- Takes the first hit when a 0.75 kg quadcopter lands on its nose (7.4 J from 1 m), and is its front foot.
- Datum: ground level, centre line, y forward.
- Floor plate to protect: 2.5 thick, underside 2.5 above ground. Its front edge peaks at y 79.7 and falls to corners at (±15.9, 76, R5); sides run straight back at x ±15.9.
- Two M3 screws at (±12.5, 71.5), each through an aluminium collar: body 6.5, flange 9.5 × 1.1 at the ground side, 2.5 high in all. The collars carry the screw force.
- A camera looks out just above the plate.
- 1,000 a year, wet grass.

TPU gives way and springs back, and moulding suits the yearly number. The part is a 2.5 floor under the plate with a rim round its edge. The rim is about 4.2 thick at the front, where the blow comes, and 2.9 at the sides. It stops flush with the plate's top, out of the camera's view, and leaves 0.2 of play round the edge.

A soft floor under a tight screw would creep, so the collars bear on the plate through 6.7 holes. Their flanges sit in recesses 0.95 deep. As a flange is 1.1 thick, it squeezes the floor by 0.15 and holds it.

The rim ramps down between y 70 and 68, and the floor is scooped out in the middle behind. The mould parts at the floor's top and is fed from the underside.

The part in CadQuery (millimetres):

```python
"""Nose bumper. A skid under the lower plate's nose, with a rim round its edge."""

import cadquery as cq

PLATE_T = 2.5
WASHER_T = 2.5  # the frame stands on its load washers and its bumper
Z_LOWER = WASHER_T
WASHER_D = 9.5
COLLAR_D, COLLAR_FLANGE_T = 6.5, 1.1  # a bumper collar is a load washer stepped down to this
NOSE_POST = (12.5, 71.5)
LOWER_OUTLINE = [(0, 80.5, 20), (15.9, 76, 5), (15.9, 46, 40), (20.5, 30.5, 6), (26, 27, 4), (29.5, 18, 4), (15.5, 9, 6),
                 (15.5, -9, 6), (29.5, -18, 4), (24.5, -28.5, 4), (0, -15, 10)]
BUMPER_OUTLINE = [(0, 85, 20), (15.2, 80.5, 8), (19.6, 72.5, 8), (17.5, 65.5, 10), (13.5, 61, 2), (8.5, 61, 2), (6, 74, 3), (0, 74, 0)]
BUMPER_RIM_END, BUMPER_RAMP, BUMPER_PLAY = 70, 2, 0.2
BUMPER_SQUEEZE = 0.15  # of the floor, under each collar's flange


def both(half):
    """The whole of an outline that is symmetric about x = 0."""
    whole = half + [(-x, *rest) for x, *rest in reversed(half) if x]
    return [corner for corner in whole if corner[0] or corner[2:] != (0,)]


def pair(*points):
    """Each point and its mirror image across x = 0."""
    return [(side * x, y) for x, y in points for side in (1, -1)]


def outline(corners):
    """A closed wire of straights and corner radii."""
    wire = cq.Wire.makePolygon([cq.Vector(x, y, 0) for x, y, _ in corners], close=True)
    for x, y, radius in corners:
        point = cq.Vector(x, y, 0)
        corner = min(wire.Vertices(), key=lambda v: (v.Center() - point).Length)
        wire = wire.fillet2D(radius, [corner])
    return wire


height, rear = Z_LOWER + PLATE_T, min(y for _, y, _ in BUMPER_OUTLINE)

plate = (
    cq.Workplane("XY")
    .add(outline(both(LOWER_OUTLINE)))
    .toPending()
    .offset2D(BUMPER_PLAY)
    .extrude(PLATE_T)
    .translate((0, 0, Z_LOWER))
)
rim_end = (
    cq.Workplane("YZ")
    .polyline([(rear, Z_LOWER), (BUMPER_RIM_END - BUMPER_RAMP, Z_LOWER), (BUMPER_RIM_END, height), (rear, height)])
    .close()
    .extrude(2 * NOSE_POST[0], both=True)
)
bumper = (
    cq.Workplane("XY")
    .add(outline(both(BUMPER_OUTLINE)))
    .toPending()
    .extrude(height)
    .cut(plate)
    .cut(rim_end)
)

underside = cq.Workplane(cq.Plane(origin=(0, 0, 0), xDir=(-1, 0, 0), normal=(0, 0, -1)))
bumper = (
    bumper.copyWorkplane(underside)
    .pushPoints(pair(NOSE_POST))  # for the collars
    .cboreHole(COLLAR_D + BUMPER_PLAY, WASHER_D + BUMPER_PLAY, COLLAR_FLANGE_T - BUMPER_SQUEEZE)
)

result = bumper
```
